- Circuit board low in a small robot. It passes power and data to four servos, links four distance sensors, and carries colour sensors that look down.
- Datum: board centre, x across the robot, y along it.
- It rests on two 8 mm bosses with M3 threads, at (24, 8.5) and (-24, -8.5).
- At board height, four servo bracket feet with round ends of 6 mm radius are centred at (±17, ±21). Other fittings begin at y = ±22 and x = ±39.6. The wheel housings' rounded corners, of 12.5 mm radius, are centred at (±44.5, ±22.7).
- The floor has seven openings along y = 0, 10.5 mm apart, the middle one at x = 0: four for white lamps, and three between them for the colour sensors.
- A plastic tray of the board's outline, 3.5 mm high, lies between floor and board. It bears the board on a 2 mm rim, round the bosses, and on a band 8.4 mm wide along y = 0, which has a 6.4 mm well over each opening. Elsewhere it leaves 1.9 mm under the board for pins.
- Plugs come from above: four servo leads, three pins at 2.0 mm, in sockets 4.5 mm wide and 7.9 long; one supply lead, three pins at 2.5 mm. Flat cables leave toward all four sides.
- Up to 2.8 A for the servos. Dry, indoors. 250 a year.

The bracket feet and the wheel housings leave a cross-shaped space, so the board is a cross, 70 x 42 mm. Its wide bar runs across the robot and covers all seven floor openings. Two short arms, 14 mm wide at their ends, pass between the feet toward nose and tail, so each distance sensor's flat cable can start on its own side. The bar's edge at y = 13 stays 2 mm from the feet, and the arms stop 1 mm short of the fittings at y = 22.

It is ordinary 1.6 mm FR4, etched and populated by a board maker; the outline is all straight cuts. Two 3.2 mm holes match the bosses, which stand diagonally opposite and so hold the board with two screws. The servo sockets lie 9 to 15 mm off the line between the bosses, so it is the tray that bears the push on their plugs.

The four servo sockets stand side by side at 5.8 mm, which leaves 1.3 mm between their bodies. Their pins, and those of the supply socket on the other side of the middle line, go through the board, so the pull on a plug doesn't load surface pads. Both rows keep off y = 0, where the sensors sit.

CAD program (FreeCAD, mm):

```python
"""Floor board."""

import FreeCAD as App
import Part
from FreeCAD import Vector

BOARD_T = 1.6
BOARD_HOLE = 3.2
FLOOR_BOARD = [(35, 6), (29, 13), (11, 13), (7, 21)]  # a quarter of its outline
FLOOR_SCREWS = [(24, 8.5), (-24, -8.5)]
SERVO_SOCKETS = [(-6.5 - 5.8 * k, 7, 90) for k in range(4)]
FLOOR_POWER_AT = (-12, -7.5, 0)
PH = dict(pitch=2, end=1.95, w=4.5, h=6, off=0.55, pin=0.5, hole=0.75)  # JST PH
XH = dict(pitch=2.5, end=2.45, w=5.75, h=7, off=0.52, pin=0.64, hole=0.95)  # JST XH


def pin_row(pitch, ways):
    return [((k - (ways - 1) / 2) * pitch, 0) for k in range(ways)]


def above(place, z=0.0):
    """A part's frame, seen from above, at height z; the board's lower face is z = 0."""
    return App.Placement(Vector(*place[:2], z), App.Rotation(Vector(0, 0, 1), place[2]))


def floor_board_outline():
    half = [*FLOOR_BOARD, *[(-x, y) for x, y in reversed(FLOOR_BOARD)]]
    return [*half, *[(-x, -y) for x, y in half]]


def hole(radius, at):
    return Part.makeCylinder(radius, BOARD_T + 2, Vector(at.x, at.y, -1))


points = [Vector(x, y, 0) for x, y in floor_board_outline()]
outline = Part.makePolygon([*points, points[0]])
board = Part.Face(outline).extrude(Vector(0, 0, BOARD_T))

holes = [hole(BOARD_HOLE / 2, Vector(x, y, 0)) for x, y in FLOOR_SCREWS]
for places, kind in ((SERVO_SOCKETS, PH), ([FLOOR_POWER_AT], XH)):
    for p in places:
        for x, y in pin_row(kind["pitch"], 3):
            holes.append(hole(kind["hole"] / 2, above(p).multVec(Vector(x, y, 0))))

result = board.cut(holes)
Part.show(result)
```
